An idler wheel has to stay midway between two side plates. On each side of it we need something to fill the space along its axle, 40 a year in all.

From the idler's middle, the bearing's outer face is at 7 mm and the plate's inner face at 37 mm. The axle is 7.98 mm in diameter. The bearing's inner ring measures 12.5 mm outside and stands still; the ring round it turns, inside a hub whose opening is 18 mm on one side, and on the other is narrowed to 14.7 mm by a circlip's lugs. In the 3 mm aluminium plate the axle passes through a slot 8.3 mm high and 20.3 mm long, in which it slides when the track is tensioned. M8 nuts outside the plates are then tightened to 8 N·m, and everything on the axle is clamped. Dry, gritty surroundings.

The length is given: 37 - 7 = 30 mm. What remains to be chosen is how each end bears. Toward the bearing the sleeve is 12 mm outside, so it presses only on the standing ring and passes freely through the hub's opening.

The plate end has to bridge the slot. At 8 N·m an M8 nut clamps with about 8/(0.2 × 0.008) = 5 kN. A plain 12 mm end would touch the plate on only about 17 mm² above and below the slot, or 300 MPa, which would crush the aluminium. So I give it an 18 mm foot, 5 mm thick, which bears on about 100 mm² with 50 MPa.

It is turned from 6061-T6 bar, with an 8.1 mm bore that slides over the axle and small chamfers at both ends.

The part in CadQuery (millimetres):

```python
"""Idler spacer. The foot's face on the plate lies on z = 0, and the end on the bearing at z = 30."""

import cadquery as cq

B608 = (8, 22, 7, 12.5)
PLATE_GAP = 74
PLATE_IN = PLATE_GAP / 2
SPACER_D, SPACER_BORE = 12, 8.1
IDLER_SPACER_L = PLATE_IN - B608[2]
IDLER_SPACER_D, IDLER_SPACER_FOOT = 18, 5  # its foot bridges the slot

barrel = cq.Workplane("XY").circle(SPACER_D / 2).extrude(IDLER_SPACER_L)

spacer = (
    cq.Workplane("XY")
    .circle(IDLER_SPACER_D / 2)
    .extrude(IDLER_SPACER_FOOT)
    .faces(">Z")
    .edges()
    .chamfer(0.3)
    .union(barrel)
    .faces(">Z")
    .workplane()
    .hole(SPACER_BORE)
    .faces("<Z or >Z")
    .edges()
    .chamfer(0.3)
)

result = spacer
```
